Front cover for the right shin of a running robot, 40 a year. It should also guard the knee, which hits the road first in a fall.

Datum: knee axis; x forward, y to the left (inward on this leg), z up.
- Knee drum: 48 mm radius, axis along y. The knee bends from 0 to 145°.
- With the knee straight, the thigh's cover hangs in front of the drum. Its tip is at z = -15, about x = 47, and at z = 12 it reaches x = 56.
- Two ankle drives in the shin: round backs, 58 mm across, at x = 37, centred on z = -87 and -157, with cables beside them.
- Shin frame: reaches y = ±25.2 and x = 20.7 at z = -207, and tapers below that. The knee's plate stands on the outside, from y = -31 to -41.
- Rear cover: meets this one at x = -8 and is fixed to the frame. Its 2.2 mm tapping screws come from behind at (y, z) = (-40.5, -71), (33, -57) and (±32, -198).
- Ankle axis at z = -310.

Everything here hangs on the rear cover: this half has no fixing of its own to the frame. It carries four bosses with 1.7 mm pilot holes, and no screw shows from the front. A 2 mm rib at z = -208 fits round the frame with 0.3 mm of play, so that the lower end can't rattle. For this its opening comes in to y = ±25.5 and x = 21: at ±28.3 and 22.3 it would stand 3.1 mm off each side of the frame and 1.6 mm off its front, and steady nothing.

It is powder-printed PA12, smoothed and painted, with a 2.2 mm wall. The front stands at about x = 50 over the upper drive's centre and 46 over the lower one's, which leaves some 7 mm or more there between their backs and the wall for cables.

At the top the cover rises to z = 18 as a guard before the knee. Its inner face is cut to follow the thigh's cover with about 3 mm of air when the knee is straight. Round the drum it clears by 1 mm at any bend.

The upper part is shifted up to 4 mm outward over the knee's plate, so this side needs its own piece. It ends at z = -280, 30 mm above the ankle axis. A short groove and two seam lines, 0.8 mm deep, are styling.

The model, in CadQuery:

```python
"""Right shin front."""

import math
import cadquery as cq

WALL, SEAM, SCORE = 2.2, 0.3, 0.8  # SCORE: depth of a seam line or border in a shell's face
SHIN_ROWS = [(-280, -36, 31, 29, 3.9), (-250, -41, 34, 32, 3.9), (-195, -47, 42, 38, 3.5), (-157, -49, 46, 41, 3.4), (-105, -47, 49, 42.5, 3.3, 1.5), (-70, -42, 52, 43, 3.3, 3), (-45, -36, 55, 43, 3.3, 4),
             (-10, -10, 60, 30, 2.9), (18, 20, 64, 19, 2.8)]
DRUM = 48
SPLIT = -8  # the front half lies before this x
SCREW = 2.2
SCREWS = [(40.5, -71), (-33, -57), (32, -198), (-32, -198)]  # (y, z)
SHELL_SCREW = 8  # length


def evened(rows):
    """Rows at even steps on curves that pass through the given ones without overshoot."""
    steps = [math.hypot(b[0] - a[0], max(abs(v - u) for u, v in zip(a[1:4], b[1:4]))) for a, b in zip(rows, rows[1:])]
    rates = [[(v - u) / h for u, v in zip(a, b)] for a, b, h in zip(rows, rows[1:], steps)]
    slopes = [rates[0], *([2 * p * q / (p + q) if p * q > 0 else 0 for p, q in zip(a, b)] for a, b in zip(rates, rates[1:])), rates[-1]]
    out, count = [], 2 * len(rows) + 4
    for i in range(count):
        s, k = i * sum(steps) / (count - 1), 0
        while k < len(steps) - 1 and s > steps[k]:
            s, k = s - steps[k], k + 1
        t, h = s / steps[k], steps[k]
        out.append([(1 + 2 * t) * (1 - t) ** 2 * a + t * (1 - t) ** 2 * h * p + t * t * (3 - 2 * t) * b + t * t * (t - 1) * h * q
                    for a, b, p, q in zip(rows[k], rows[k + 1], slopes[k], slopes[k + 1])])
    return out


def skin(rows, wall=0.0):
    """The smooth body through the rows or, with a wall, the room inside it, which runs out past each end."""
    rows = evened([(*row, 0)[:6] for row in rows])
    if wall:
        near = [(rows[max(k - 1, 0)], rows[min(k + 1, len(rows) - 1)]) for k in range(len(rows))]
        moved = []
        for row, (a, b) in zip(rows, near):
            grow = [way * (b[i] - a[i]) / (b[0] - a[0]) for i, way in ((1, -1), (2, 1), (3, 1))]
            steep = sum(grow) / 3
            slide = wall * steep / math.hypot(1, steep)
            back, front, side = (wall * math.hypot(1, g) - g * slide for g in grow)
            moved.append([row[0] + slide, row[1] + back, row[2] - front, max(row[3] - side, 1.5), *row[4:]])
        moved[0][0] = rows[0][0] - 0.5
        moved[-1][0] = rows[-1][0] + 0.5
        rows = moved
    wires = []
    for z, back, front, half, n, shift in rows:
        points = []
        for k in range(24):
            c, s = math.cos(math.radians(195 + 15 * k)), math.sin(math.radians(195 + 15 * k))
            r = (abs(c) ** n + abs(s) ** n) ** (-1 / n)
            points.append(cq.Vector((back + front) / 2 + (front - back) / 2 * r * c, shift + half * r * s, z))
        edge = cq.Edge.makeSpline(points, periodic=True, parameters=list(range(25)))
        wires.append(cq.Wire.assembleEdges([edge]))
    return cq.Workplane(obj=cq.Solid.makeLoft(wires))


def screw_rods(d, start, length):
    """Round bars along X at the shell's screws."""
    return cq.Workplane("YZ", origin=(start, 0, 0)).pushPoints(SCREWS).circle(d / 2).extrude(length)


# Wall, rib and screw bosses; the last two are trimmed in the middle of the wall
room = skin(SHIN_ROWS, WALL / 2)
# the rib's opening follows the frame at z = -207, its widest place within the rib
rib = (
    cq.Workplane("XY", origin=(0, 0, -209))
    .rect(200, 200)
    .moveTo((-50 + 20.7) / 2, 0)
    .rect(70.7 + 2 * SEAM, 50.4 + 2 * SEAM)
    .extrude(2)
)
shell = (
    skin(SHIN_ROWS)
    .cut(skin(SHIN_ROWS, WALL))
    .union(rib.intersect(room))
    .union(screw_rods(2 * SCREW + 2.8, -120, 240).intersect(room))
    .cut(screw_rods(SCREW + 0.4, SPLIT - 2.5, 2.6))
    .cut(screw_rods(0.78 * SCREW, SPLIT - 2.5, SHELL_SCREW + 1))
)

# Its front rises as a guard before the knee
drum = cq.Workplane("XZ").circle(DRUM + 1).extrude(60, both=True)
knee = (
    cq.Workplane("XZ")
    .polyline([(36, -33), (52, -15), (61, 20), (-60, 20), (-60, -44), (-25, -42)])
    .close()
    .extrude(60, both=True)
    .edges(cq.selectors.NearestToPointSelector((52, 0, -15)))
    .fillet(30)
)
behind = cq.Workplane("XY").box(100, 200, 700).translate((SPLIT - 50, 0, 0))
front = shell.cut(drum).cut(knee).cut(behind)

# With a short groove on its inner side, and a seam on each side above the ankle
core = skin(SHIN_ROWS, SCORE)
groove = (
    cq.Workplane("XZ", origin=(0, -20, 0))
    .polyline([(28, -60), (30.5, -60), (26.5, -105), (24, -105)])
    .close()
    .extrude(40)
    .edges("|Y")
    .fillet(1)
)
front = front.cut(groove.cut(core))
for y in (-37.5, 37.5):
    seam = cq.Workplane("XY").box(1.2, 45, 78).edges("|Y").fillet(0.5).translate((14.6, y, -251))
    front = front.cut(seam.cut(core))

# What the cuts leave of the shell, without the offcuts
piece = max(front.solids().vals(), key=lambda s: s.Volume())

result = cq.Workplane(obj=piece).mirror("XZ")
```
